Bolted flat on the outside of a robot's side wall, this part carries a gearmotor and the inner bearing of a wheel axle, and closes the back of a grease-filled gear case. Take the axle's centre on the wall as datum. The bearing is a 6901 (24 mm outside, 6 mm wide), its outer face 8 mm from the wall; it takes up to 535 N. The motor comes through the wall 68.125 mm to one side, with a 22 mm pilot and four M4 threads on a 35 mm circle; a pinion runs close over its face. The gears need a closed floor of 57 mm radius round the axle and 16.5 mm round the motor shaft. Five M4 screws pass through on a 65 mm radius, at 32.5, 90, 180, 270 and 327.5° from the motor's direction. Two 4 mm dowels at (-45, -45) and (70, 22) locate the case. Make 200 a year.

What matters most is the distance from bearing to motor, because it is the centre distance of the gears. I mill the part from 6061 plate and finish the bearing seat, motor pilot and dowel holes in one set-up. The dowel holes are held to 0.02 mm, so that the case's bearing lines up with this one.

The plate is 8 mm thick: 6 mm for the bearing and a 2 mm lip behind it, bored to 21 mm so that it touches only the outer ring. The motor's screws are countersunk, as the pinion leaves no room for heads. Its pilot hole has a 0.5 mm lead-in on the wall side, where the motor enters. The outline follows the two gear rooms and swells round the screws and one dowel, joined by straight tangents that one end mill can follow; the other dowel lies within the motor's lobe.

The part in build123d (millimetres):

```python
"""Motor plate. Carries the gearmotor and the inner bearing."""

import math
from build123d import *

CLEAR = {2: 2.1, 2.5: 2.8, 3: 3.4, 4: 4.5, 5: 5.5}
SUNK_HEAD = 2.24  # ISO 10642 head, in thread diameters
LEAD_IN = 0.3
MODULE = 1.25
PINION_TEETH = 22
GEAR_TEETH = 87
MOTOR_X = MODULE * (PINION_TEETH + GEAR_TEETH) / 2
MOTOR_PILOT = 22
MOTOR_PCD = 35
PILOT_LEAD_IN = 0.5
BEARING_D = 24
BEARING_W = 6
BEARING_LIP_D = 21
MOTOR_PLATE_T = 8
CASE_R = 60
CASE_LOBE_R = 26
CASE_EAR_R = 5.5
CASE_SCREWS = [(65 * math.cos(math.radians(a)), 65 * math.sin(math.radians(a))) for a in (32.5, 90, 180, 270, 327.5)]
DOWELS = [(-45, -45), (70, 22)]
DOWEL_D = 4
UP = (Align.CENTER, Align.CENTER, Align.MIN)


def polar(r, angle):
    return r * math.cos(math.radians(angle)), r * math.sin(math.radians(angle))


def case_outline():
    """Gear, motor and screw ears, joined by their common tangents."""
    rounds = [((MOTOR_X, 0), CASE_LOBE_R), (CASE_SCREWS[0], CASE_EAR_R), (CASE_SCREWS[1], CASE_EAR_R), ((0, 0), CASE_R), (CASE_SCREWS[2], CASE_EAR_R),
              (DOWELS[0], CASE_EAR_R), (CASE_SCREWS[3], CASE_EAR_R), (CASE_SCREWS[4], CASE_EAR_R)]
    normals = [math.degrees(math.atan2(q[1] - p[1], q[0] - p[0]) - math.acos((r - s) / math.dist(p, q))) for (p, r), (q, s) in zip(rounds, rounds[1:] + rounds[:1])]
    with BuildSketch() as outline:
        with BuildLine():
            for k, (p, r) in enumerate(rounds):
                q, s = rounds[(k + 1) % len(rounds)]
                CenterArc(p, r, normals[k - 1], (normals[k] - normals[k - 1]) % 360)
                Line(Vector(p) + polar(r, normals[k]), Vector(q) + polar(s, normals[k]))
        make_face()
    return outline.sketch


with BuildPart() as plate:
    extrude(case_outline(), MOTOR_PLATE_T)
    with Locations((0, 0, MOTOR_PLATE_T)):
        CounterBoreHole(BEARING_LIP_D / 2, BEARING_D / 2, BEARING_W)
        with Locations(*CASE_SCREWS):
            Hole(CLEAR[4] / 2)
        with Locations(*DOWELS):
            CounterSinkHole(DOWEL_D / 2, DOWEL_D / 2 + LEAD_IN, counter_sink_angle=90)
        with Locations((MOTOR_X, 0)):
            Hole(MOTOR_PILOT / 2)
            with PolarLocations(MOTOR_PCD / 2, 4, 45):
                CounterSinkHole(CLEAR[4] / 2, 2 * SUNK_HEAD, counter_sink_angle=90)
    seats = plate.edges().filter_by(GeomType.CIRCLE).group_by(Axis.Z)[-1].filter_by(lambda e: e.is_closed and e.radius == BEARING_D / 2)
    chamfer(seats, 0.4)
    with Locations((MOTOR_X, 0)):
        Cone(MOTOR_PILOT / 2 + PILOT_LEAD_IN, MOTOR_PILOT / 2, PILOT_LEAD_IN, align=UP, mode=Mode.SUBTRACT)

result = plate.part
```
